Along each side of a warehouse robot, up to seven cables of 3 to 9 mm, 39 mm wide when laid side by side, must run above the moving suspension without sagging into it. Measured from the robot's middle, x outward, y forward and z up from the floor, two M5 tapped posts end at z 165, at x 223, y −75 and 250. Other posts reach out to x 211, and the wheel's arch begins at x 286. The wheel motor's two cables, 9 and 5 mm thick, rise from below at x 233, y 56, through a grommet that needs a 25 mm hole in 1.5 mm sheet. The left side mirrors the right. Yearly quantity: 4,000.

A shallow channel, bent from 1.52 mm galvanised sheet, needs no coating afterwards and suits the grommet's groove. It is 64 mm wide, from x 213 to 277, so it passes between the posts and the arch. The 61 mm inside is well over the cables' 39 mm, which leaves room for ties and the posts' screws.

The sides are 16 mm high. They keep the cables in and stiffen the 360 mm length, which reaches about 17 mm past each post.

Six slots of 10 × 4 mm in the floor take cable ties. Two 5.5 mm holes fit the posts.

The grommet's hole isn't at mid-length, so I cut a second one, mirrored about the middle. Turned end for end, the same tray then serves the other side of the robot, and one of its holes stays empty.

The part in build123d (millimetres):

```python
"""Cable tray. With slots for cable ties, and a grommet's hole for either side of the robot.

Its origin is at mid-length on the inner side, under the floor: on the robot's right, x 213, y 87.5, z 165.
"""

from build123d import *

SIDES = (-1, 1)  # left, right
ON_BASE = (Align.CENTER, Align.CENTER, Align.MIN)
CLEAR = {3: 3.4, 4: 4.5, 5: 5.5, 6: 6.6, 8: 9, 10: 11}  # ISO 273 medium
TRAY_T = 1.52
TRAY_X = 213
TRAY_W = 64
TRAY_H = 16
TRAY_L = 360
TRAY_POST_X = 223
TRAY_POST_YS = (-75, 250)
GROMMET_X = 233
GROMMET_Y = 56
GROMMET_HOLE = 25


def bore(places, diameter, start, end):
    """Cuts plain holes along z in the part being built."""
    with Locations(*[(x, y, start) for x, y in places]):
        Cylinder(diameter / 2, end - start, align=ON_BASE, mode=Mode.SUBTRACT)


def channel(width, height, length):
    """Along y, from x = 0."""
    with BuildPart() as bent:
        with BuildSketch(Plane.XZ):
            with Locations((width / 2, height)):
                RectangleRounded(width, 2 * height, 2 * TRAY_T)
                RectangleRounded(width - 2 * TRAY_T, 2 * (height - TRAY_T), TRAY_T, mode=Mode.SUBTRACT)
                Rectangle(width, height, align=ON_BASE[1:], mode=Mode.SUBTRACT)
        extrude(amount=length / 2, both=True)
    return bent.part


with BuildPart() as tray:
    add(channel(TRAY_W, TRAY_H, TRAY_L))
    with BuildSketch():
        with Locations((TRAY_W / 2, 0)):
            with GridLocations(28, 100, 2, 3):
                SlotOverall(10, 4, rotation=90)
    extrude(amount=TRAY_T, mode=Mode.SUBTRACT)
    bore([(TRAY_POST_X - TRAY_X, y - sum(TRAY_POST_YS) / 2) for y in TRAY_POST_YS], CLEAR[5], 0, TRAY_T)
    bore([(GROMMET_X - TRAY_X, s * (GROMMET_Y - sum(TRAY_POST_YS) / 2)) for s in SIDES], GROMMET_HOLE, 0, TRAY_T)

result = tray.part
```
